A taut wire peels dough off a roller, and its left end needs an anchor beyond a pair of gears. Datum: the roller's axis at the left upright's outer face; x to the right, y to the rear, z up.

- The upright is 13 mm thick. Its flat seat has M4 threads at y = 8 and 20, z = −32, and ends in front at y = −1.
- The wire starts at x = 42, y = −8, z = −32 and pulls to the right with 60 N. It is 0.35 mm thick and ends in a ball 4 mm across.
- A gear on the roller's axis, 70 mm across its tips, fills x = 25 to 33.
- A smaller gear, 54 mm across, meshes below it, with its axis at y = −4, z = −57.
- The roller's end is at x = 45. From there to the gear runs a collar on the same axis, 46 mm across.
- Damp surroundings. 1,500 a year.

The straight way from seat to anchor is blocked by the gears, so the bracket must go round their front. A strip that stands on edge and is bent across its thin side does that with no tooling of its own: 3 × 10 mm flat bar in S235, zinc plated against damp.

It has four bends with 3 mm inside radii. The strip runs forward along the seat, steps in past the upright, goes on to 38 mm in front of the axis, crosses there and comes back between gear and roller. It passes about 14 mm in front of the teeth, and on the way back it clears the gear by nearly 6 mm and the roller's end by 3, and stays 4 below the collar.

The wire pulls 30 mm behind the front run, which makes 1.8 N m, or 120 MPa in the strip: half of what S235 yields at.

A 1.5 mm hole lets the wire through and stops the ball. Two 4.5 mm holes take the M4 screws.

The model, in FreeCAD:

```python
"""Wire bracket. z = 0 is the strip's lower edge, 37 below the roller's axis.
x = 0 lies 127.5 to the right of the upright's outer face, y = 0 lies 33 behind the roller's axis."""

import FreeCAD as App
import Part
from FreeCAD import Vector

FRAME_X, FRAME_HALF = -11, 103.5
UPRIGHT_T = 13
STRING_HOLE = 1.5
STRIP_T, STRIP_H, STRIP_BEND_R = 3, 10, 3
BRACKET_SCREWS = (-25, -13)
ANCHOR_Y = -41
BRACKET_X = FRAME_X - FRAME_HALF - UPRIGHT_T - STRIP_T / 2
BRACKET_PATH = [(BRACKET_X, -7), (BRACKET_X, -39), (-112, -39), (-112, -71), (-87, -71), (-87, -37)]  # the strip's middle

# the strip's two sides, half a thickness either way from its middle
SIDE_STEPS = [(1, 0), (1, 1), (1, 1), (1, 1), (-1, 1), (-1, 0)]
left = [Vector(x + i * STRIP_T / 2, y + j * STRIP_T / 2, 0) for (x, y), (i, j) in zip(BRACKET_PATH, SIDE_STEPS)]
right = [Vector(x - i * STRIP_T / 2, y - j * STRIP_T / 2, 0) for (x, y), (i, j) in zip(BRACKET_PATH, SIDE_STEPS)]

outline = Part.makePolygon(left + right[::-1] + left[:1])
bracket = Part.Face(outline).extrude(Vector(0, 0, STRIP_H))

# bends: inner corners, then outer corners
inner = [left[1], right[2], left[3], left[4]]
outer = [right[1], left[2], right[3], right[4]]
for corners, radius in [(inner, STRIP_BEND_R), (outer, STRIP_BEND_R + STRIP_T)]:
    middles = [corner + Vector(0, 0, STRIP_H / 2) for corner in corners]
    edges = [e for e in bracket.Edges if any(e.CenterOfMass.distanceToPoint(m) < 0.001 for m in middles)]
    bracket = bracket.makeFillet(radius, edges)

for (x, y), d in [((BRACKET_PATH[0][0], y), 4.5) for y in BRACKET_SCREWS] + [((BRACKET_PATH[-1][0], ANCHOR_Y), STRING_HOLE)]:
    hole = Part.makeCylinder(d / 2, STRIP_T, Vector(x - STRIP_T / 2, y, STRIP_H / 2), Vector(1, 0, 0))
    bracket = bracket.cut(hole)

result = bracket
Part.show(result)
```
